A child slides this drone's battery in and out by finger and thumb; your part is the tub that protects the cell. Millimetres, origin on the floor at mid-body, y forward.

- Bay: open at the rear (y −17), floor z 9.4, 28.1 wide there and 28.4 at the top, front wall y 19.4, rails above at z 20.9.
- Two fixed teeth behind it: x 4.15 to 5.75 either side, z 20.9 to 22, square front faces at y −31.6, ramped behind.
- Cell: 25 × 32 × 8, on 0.5 tape, may swell 0.7; its leads need 2.5 in front.
- Plug: leaves forward at x 0, z 15.8, 3.4 high, with side grooves for a wall, 4.9 between them.
- Lid: welded on at z 19.5, 1.1 thick.

In a 1 m drop the 15 g pack pushes rearward with 30 N. 200,000 a year.

Tub and latches come out of one mould in ABS, which bends enough for the latches and welds to its lid.

The tub is 28 × 37 mm with 0.9 mm walls and leaves about 0.17 mm a side in the bay. The cell has 0.5 mm at its sides and rear, and 2.7 mm in front for its leads. A ramp under the nose leads the pack in. The front wall's notch takes the plug's grooves.

Two leaves, 1.3 mm thick and 8.2 mm high, reach back to y −32. Barbs on top catch the teeth by 0.7 mm. In a drop each takes 15 N on 0.7 × 0.8 mm, or 27 MPa, which a test must confirm.

Pinching the ribbed leaves together frees both barbs, with about 3 to 4 N each. Heels meet after about 1.1 mm, where the root strain is 1.5 × 1.3 × 1.1/13.6² = 1.2 %, so a strong grip shouldn't break them.

The part in FreeCAD (millimetres):

```python
"""Battery case."""

import math
import FreeCAD as App
import Part
from FreeCAD import Vector

WALL = 0.9  # the least that ABS fills
SLIP = 0.1
DRAFT = 1
FINE_DRAFT = 0.6  # the tub's walls and the latches' leaves
SHUT_DRAFT = 4  # side openings, where steel shuts on steel
SEAM_Z = 22  # underside of the drone's frame, from which the teeth hang
BELLY_Z = 8.5
BELLY_EDGE_R = 1.5
CELL_T = 8
CELL_SWELL = 0.7
TAPE_T = 0.5
CASE_W, CASE_FRONT, CASE_REAR, CASE_CORNER_R, CASE_Z = 28, 19.1, -17.9, 2.2, BELLY_Z + WALL
CASE_L, CASE_Y = CASE_FRONT - CASE_REAR, (CASE_FRONT + CASE_REAR) / 2
CELL_Z = CASE_Z + WALL + TAPE_T
LID_Z = CELL_Z + CELL_T + CELL_SWELL
LEAD_IN_L = 2.4
CHIN_H = 1.2
POWER_Z = 15.8
POWER_PLUG_H = 3.4
PLUG_NECK_W = 5
LATCH_X, LATCH_T, LATCH_END, LATCH_H, LATCH_SWING = 4.2, 1.3, -32, 8.2, 4.6
LATCH_ROOT = CASE_REAR - 0.5
GRIP_RIB_AT, GRIP_RIB_R = (-25.5, -27.5, -29.5, -31.5), 0.5
BARB_Y = -31.3
BARB_L = 2.6
BARB_TOP = SEAM_Z - 0.3


def lean(height, angle=DRAFT):
    return height * math.tan(math.radians(angle))


def polygon(points):
    return Part.makePolygon(points + points[:1])


def inset_corners(points, distance):
    """Moves the sides of a counterclockwise polygon inwards and gives its new corners."""
    up = Vector(0, 0, 1)
    corners = []
    for i, point in enumerate(points):
        before = up.cross((point - points[i - 1]).normalize())
        after = up.cross((points[(i + 1) % len(points)] - point).normalize())
        corners.append(point + (before + after) * (distance / (1 + before.dot(after))))
    return corners


def rounded_rectangle(width, length, radius, z):
    """A wire centred on the case."""
    arcs = []
    for i, (sx, sy) in enumerate(((1, 1), (-1, 1), (-1, -1), (1, -1))):
        centre = Vector(sx * (width / 2 - radius), CASE_Y + sy * (length / 2 - radius), z)
        arcs.append(Part.makeCircle(radius, centre, Vector(0, 0, 1), 90 * i, 90 * (i + 1)))
    edges = []
    for i, arc in enumerate(arcs):
        edges += [Part.makeLine(arcs[i - 1].Vertexes[-1].Point, arc.Vertexes[0].Point), arc]
    return Part.Wire(edges)


def latch():
    """The pack's right latch: a ribbed leaf with a barb on its upper edge, and a heel that meets the other's to end their swing."""
    inner, outer = LATCH_X - LATCH_T / 2, LATCH_X + LATCH_T / 2
    heel = lean(LATCH_ROOT - LATCH_END, LATCH_SWING) + 0.05
    plan = [Vector(x, y, LID_Z) for x, y in (
        (inner - 0.5, CASE_REAR + 0.4), (inner - 0.5, CASE_REAR), (inner, LATCH_ROOT), (inner, LATCH_END + LATCH_T), (heel, LATCH_END + LATCH_T), (heel, LATCH_END),
        (outer, LATCH_END), (outer, LATCH_ROOT), (outer + 0.5, CASE_REAR), (outer + 0.5, CASE_REAR + 0.4))]
    foot = [p - Vector(0, 0, LATCH_H) for p in inset_corners(plan, lean(LATCH_H, FINE_DRAFT))]
    leaf = Part.makeLoft([polygon(foot), polygon(plan)], True, True)
    ribs = [Part.makeCone(GRIP_RIB_R - lean(LATCH_H), GRIP_RIB_R, LATCH_H, Vector(outer - 0.1, y, LID_Z - LATCH_H))
            for y in GRIP_RIB_AT]
    leaf = leaf.fuse(ribs).removeSplitter()
    barb = [Vector(x, y, LID_Z) for x, y in (
        (inner, BARB_Y), (outer, BARB_Y), (outer, BARB_Y + BARB_L - 0.8), (outer - 0.4, BARB_Y + BARB_L), (inner, BARB_Y + BARB_L))]
    barb = Part.Face(polygon(barb)).extrude(Vector(0, 0, BARB_TOP - LID_Z))
    return leaf.fuse(barb).removeSplitter()


def plug_notch():
    """Opens the case's front wall for the plug's neck, and runs right through it."""
    sill = POWER_Z - POWER_PLUG_H / 2
    top = LID_Z + 1
    low, high = PLUG_NECK_W / 2, PLUG_NECK_W / 2 + lean(top - sill, SHUT_DRAFT)
    y = CASE_FRONT - 1.5 * WALL
    profile = polygon([Vector(-low, y, sill), Vector(low, y, sill), Vector(high, y, top), Vector(-high, y, top)])
    return Part.Face(profile).extrude(Vector(0, 2 * WALL, 0))


def make_tub(inset):
    floor = CASE_Z + inset
    width, length, radius = CASE_W - 2 * inset, CASE_L - 2 * inset, CASE_CORNER_R - inset
    draft = lean(LID_Z - floor, FINE_DRAFT)
    tub = Part.makeLoft([rounded_rectangle(width - 2 * draft, length - 2 * draft, radius - draft, floor),
                         rounded_rectangle(width, length, radius, LID_Z)], True, True)
    if not inset:
        tub = tub.makeFillet(BELLY_EDGE_R - WALL + SLIP, [e for e in tub.Edges if e.CenterOfMass.z < floor + 0.01])
    y = CASE_FRONT - LEAD_IN_L - inset / 4
    chin = polygon([Vector(-CASE_W, y - LEAD_IN_L, floor - CHIN_H),
                    Vector(-CASE_W, y + 2 * LEAD_IN_L, floor - CHIN_H),
                    Vector(-CASE_W, y + 2 * LEAD_IN_L, floor + 2 * CHIN_H)])
    return tub.cut(Part.Face(chin).extrude(Vector(2 * CASE_W, 0, 0)))


def make_battery_case():
    case = make_tub(0).cut(make_tub(WALL))
    right = latch()
    left = right.mirror(Vector(0, 0, 0), Vector(1, 0, 0))
    case = case.fuse([right, left]).removeSplitter()
    return case.cut(plug_notch()).removeSplitter()


result = make_battery_case()
Part.show(result)
```
